A mecanum wheel of 78 mm carries nine free rollers between two hub halves. This is the outer half of a left-hand wheel. Datum: wheel centre, z outward along the axle.

- The inner half, turned over about x, meets it at z = 0.
- Rollers: 40 degrees apart. The first one's axis passes through (31.2, 0, 0) along (0, -1, 1). Its core is 9 mm across at the ends and 35.6 mm long, and needs 0.3 mm of play at each end. The tread is a barrel 33 mm long, 15.6 mm across in the middle and 11.7 mm at the ends.
- Each roller turns on a fixed 3 mm pin, pressed in from the inner half.
- An 8 mm spigot on the motor's coupling centres the half, up to z = 2.3.
- A cap 41.2 mm across, keyed by a 12 mm hexagon, sits in the outer face.
- Load: 50 N on one roller, 0.8 N m about the axle.
- Stay inside the 39 mm rolling radius and below z = 20.
- 3,000 a year.

Nine angled seats at this volume call for a moulding. I use PA6-GF30, stiff enough to hold the pins. The half is a cup: a 2.5 mm web, a drum wall of about 1.7 mm inside the rollers, and a 3 mm flange with nine lobes. Each lobe thickens inward to take a pin and has a square seat 18.1 mm from the roller's middle, which gives the 0.3 mm of play. The lobes reach a radius of 38.2 mm, so the tread touches the floor first.

The angled pin holes would each need a slide, so they are drilled in a jig, 3.2 mm deep and blind, and the pin cannot work outward. With all 50 N at one end the pressure is 50 / (3 x 3.2) = 5.2 MPa.

Screw bosses, clearance holes, peg and peg hole are placed so that a second moulding, turned over, closes the hub. One straight-pull tool therefore serves both halves.

The part in FreeCAD (millimetres):

```python
"""Hub half left."""

import FreeCAD as App
import Part
from FreeCAD import Vector
from math import atan2, acos, cos, degrees, hypot, radians, sin, tan

PIN_DRAFT = 0.6
WHEEL_D = 78
WHEEL_W = 34
BEAD_D, BEAD_H = 51, 0.8  # the raised ring round the cap
ROLLERS = 9
ROLLER_ANGLE = 45
ROLLER_CIRCLE = 31.2
TREAD_END_D = 11.7
CORE_L = 35.6
ROLLER_END_PLAY = 0.3
TREAD_GAP = 0.5
PIN_D = 3
PIN_SEAT = 3.2
PIN_MOUTH = 3.5
FLANGE_T, VALLEY, NOSE, NOSE_R, LOBE_Z = 3, (25.4, 8.9), (31.2, 14), 4, 9.8
VALLEY_R = 0.8
DRUM_D, RECESS_D, WEB = 45, 42.2, 2.5  # web
HEX, HEX_BOSS, HEX_TOP, SPIGOT_D = 12, 18, 9, 8  # 12 mm wheel hexagon
HUB_SCREW_CIRCLE, HUB_SCREW_ANGLE, PEG_ANGLE, PEG_D = 15, 30, 60, 3
TAPPING_PILOT = 2.3
Z_AXIS = Vector(0, 0, 1)


def slope(angle):
    return tan(radians(angle))


def polar(r, angle):
    return r * cos(radians(angle)), r * sin(radians(angle))


def round_feature(d, start, end, draft=0.0, at=(0, 0)):
    """A boss or hole along z, d across at start, that narrows by its draft toward end."""
    h = abs(end - start)
    base = Vector(*at, min(start, end))
    radii = (d / 2, d / 2 - h * slope(draft))[::1 if end > start else -1]
    return Part.makeCone(*radii, h, base) if draft else Part.makeCylinder(d / 2, h, base)


def profile(points):
    """A face with a closed outline of straight lines."""
    return Part.Face(Part.makePolygon(points + points[:1]))


def edges_at(part, z):
    return [e for e in part.Edges if all(abs(v.Z - z) < 1e-3 for v in e.Vertexes)]


def round_array(shape):
    """A copy of the shape for each roller."""
    return [shape.rotated(Vector(), Z_AXIS, k * 360 / ROLLERS) for k in range(ROLLERS)]


SEAT = CORE_L / 2 + ROLLER_END_PLAY


def seat_y(z):
    return (SEAT - z * cos(radians(ROLLER_ANGLE))) / sin(radians(ROLLER_ANGLE))


def seat_relief():
    """What the flange gives up at one lobe, so that the roller's end has a square seat."""
    top, low, root = WHEEL_W / 2, WHEEL_W / 2 - FLANGE_T, ROLLER_CIRCLE - TREAD_END_D / 2 - TREAD_GAP
    wedge = profile([Vector(root, y, z) for y, z in ((seat_y(low), low), (seat_y(top), top), (seat_y(top) - 0.3, low))])
    ends = profile([Vector(x, 0, z) for x, z in ((root, low), (root + 1.6, top), (root + 15.7, top), (root + 16, low))])
    return wedge.extrude(Vector(16, 0, 0)).common(ends.extrude(Vector(0, WHEEL_D, 0)))


def roller_axes(hand):
    """For each roller a frame amid it, with z along its pin and toward the outer hub half."""
    tilt = App.Placement(Vector(ROLLER_CIRCLE, 0, 0), App.Rotation(Vector(1, 0, 0), -hand * ROLLER_ANGLE))
    return [App.Placement(Vector(), App.Rotation(Z_AXIS, k * 360 / ROLLERS)) * tilt for k in range(ROLLERS)]


def touch_nose(point, way):
    """Where a line from that point touches the round nose of a lobe."""
    dx, dy = point[0] - NOSE[0], point[1] - NOSE[1]
    x, y = polar(NOSE_R, degrees(atan2(dy, dx) + way * acos(NOSE_R / hypot(dx, dy))))
    return NOSE[0] + x, NOSE[1] + y


def turned(p, k):
    return polar(hypot(p[0], p[1]), degrees(atan2(p[1], p[0])) + k * 360 / ROLLERS)


def star(z, inset):
    """The outline of the flange at height z, drawn in by inset."""
    first, last = touch_nose(VALLEY, 1), touch_nose(turned(VALLEY, 1), -1)

    # the rounded valley
    corner = Vector(*VALLEY, 0)
    before = (Vector(*turned(last, -1), 0) - corner).normalize()
    after = (Vector(*first, 0) - corner).normalize()
    half = before.getAngle(after) / 2
    out = (before + after).normalize()
    centre = corner + out * (VALLEY_R / sin(half))
    reach = VALLEY_R / tan(half)
    valley = [corner + before * reach, centre - out * VALLEY_R, corner + after * reach]
    tooth = [centre + (p - centre) * ((VALLEY_R + inset) / VALLEY_R) for p in valley]

    # the round nose
    centre = Vector(*NOSE, 0)
    nose = [Vector(*first, 0), Vector(NOSE[0] + NOSE_R, NOSE[1], 0), Vector(*last, 0)]
    tooth += [centre + (p - centre) * ((NOSE_R - inset) / NOSE_R) for p in nose]

    edges = []
    for k in range(ROLLERS):
        a, b, c, d, e, f = (Vector(*turned(p, k), z) for p in tooth)
        following = Vector(*turned(tooth[0], (k + 1) % ROLLERS), z)
        edges += [
            Part.Arc(a, b, c).toShape(),
            Part.LineSegment(c, d).toShape(),
            Part.Arc(d, e, f).toShape(),
            Part.LineSegment(f, following).toShape(),
        ]
    return Part.Wire(edges)


def lobe():
    """The thick end of a lobe, which holds a pin."""
    top, low = WHEEL_W / 2, WHEEL_W / 2 - FLANGE_T
    rim = Vector(NOSE[0] - NOSE_R + 0.15, NOSE[1], low)
    foot = Vector(NOSE[0] - NOSE_R + 1.2, NOSE[1], LOBE_Z)
    side = Part.BSplineCurve()
    side.interpolate(Points=[rim, foot], InitialTangent=Vector(0.03, 0, -1), FinalTangent=Vector(0.6, 0, -1))
    lines = Part.makePolygon([foot, Vector(*NOSE, LOBE_Z), Vector(*NOSE, low), rim])
    nose = Part.Face(Part.Wire(lines.Edges + [side.toShape()])).revolve(Vector(*NOSE, 0), Z_AXIS, 360)

    arm = profile([Vector(NOSE[0], NOSE[1] + i * w, z) for i, w, z in ((-1, 3.4, low), (-1, 2.5, LOBE_Z), (1, 2.5, LOBE_Z), (1, 3.4, low))])
    arm = arm.extrude(Vector(-NOSE[0] / 2 - 3, 0, 0))
    roller_side = profile([Vector(0, y, z) for y, z in ((seat_y(0), 0), (seat_y(top), top), (0, top), (0, 0))])
    return nose.fuse(arm).removeSplitter().cut(roller_side.extrude(Vector(WHEEL_D, 0, 0)))


def hexagon(z, flat):
    """A hexagon at height z, with that radius to its flats."""
    points = [Vector(*polar(flat / cos(radians(30)), k * 60), z) for k in range(6)]
    return Part.makePolygon(points + points[:1])


def hub_moulding():
    """A right-hand hub half before its pin holes are drilled."""
    top, low = WHEEL_W / 2, WHEEL_W / 2 - FLANGE_T
    part = Part.makeLoft([star(low, 0), star(top, FLANGE_T * slope(3))], True, True)
    part = part.makeFillet(1.5, edges_at(part, top))
    part = part.fuse(round_feature(DRUM_D + 2 * low * slope(1), low, 0, 1)).removeSplitter()
    part = part.cut(round_array(seat_relief()))
    part = part.fuse(round_array(lobe())).removeSplitter()
    part = part.cut(round_feature(RECESS_D, top, WEB, 1.5))

    # the raised ring
    inner, outer = RECESS_D / 2, BEAD_D / 2
    start, end = Vector(inner, 0, top), Vector(outer, 0, top)
    arc = Part.Arc(start, Vector((inner + outer) / 2, 0, top + BEAD_H), end)
    bead = Part.Face(Part.Wire([arc.toShape(), Part.LineSegment(end, start).toShape()]))
    part = part.fuse(bead.revolve(Vector(), Z_AXIS, 360)).removeSplitter()

    part = part.fuse(round_feature(HEX_BOSS, WEB, HEX_TOP, 1)).removeSplitter()
    flat = HEX / 2 + 0.05
    part = part.cut(Part.makeLoft([hexagon(WEB, flat), hexagon(HEX_TOP, flat + (HEX_TOP - WEB) * slope(0.6))], True, True))
    part = part.cut(round_feature(SPIGOT_D + 0.15, 0, WEB))

    # each half has the bosses for the other's screws
    bosses = [polar(HUB_SCREW_CIRCLE, -HUB_SCREW_ANGLE + k * 120) for k in range(3)]
    screws = [polar(HUB_SCREW_CIRCLE, HUB_SCREW_ANGLE + k * 120) for k in range(3)]
    part = part.fuse([round_feature(6.2, WEB, HEX_TOP - 1, 1, p) for p in bosses]).removeSplitter()
    part = part.cut([round_feature(TAPPING_PILOT + 0.2, 0, HEX_TOP - 1, PIN_DRAFT, p) for p in bosses])
    part = part.cut([round_feature(3.3, 0, WEB, at=p) for p in screws])
    part = part.fuse(round_feature(PEG_D, 0, -2, 2, polar(HUB_SCREW_CIRCLE, PEG_ANGLE)))
    part = part.cut(round_feature(PEG_D + 0.2, 0, WEB, at=polar(HUB_SCREW_CIRCLE, -PEG_ANGLE)))
    return part.removeSplitter()


def hub_blank(hand):
    part = hub_moulding()
    return part.mirror(Vector(), Vector(0, 1, 0)) if hand < 0 else part


hand = -1
depth = PIN_SEAT

part = hub_blank(hand)
for hole in (
    round_feature(PIN_D, SEAT, SEAT + depth),
    round_feature(PIN_MOUTH, SEAT, SEAT + (PIN_MOUTH - PIN_D) / 2, 45),
    round_feature(PIN_D, SEAT + depth, SEAT + depth + 0.9, 59),
):
    part = part.cut([hole.transformed(axis.toMatrix()) for axis in roller_axes(hand)])

result = part
Part.show(result)
```
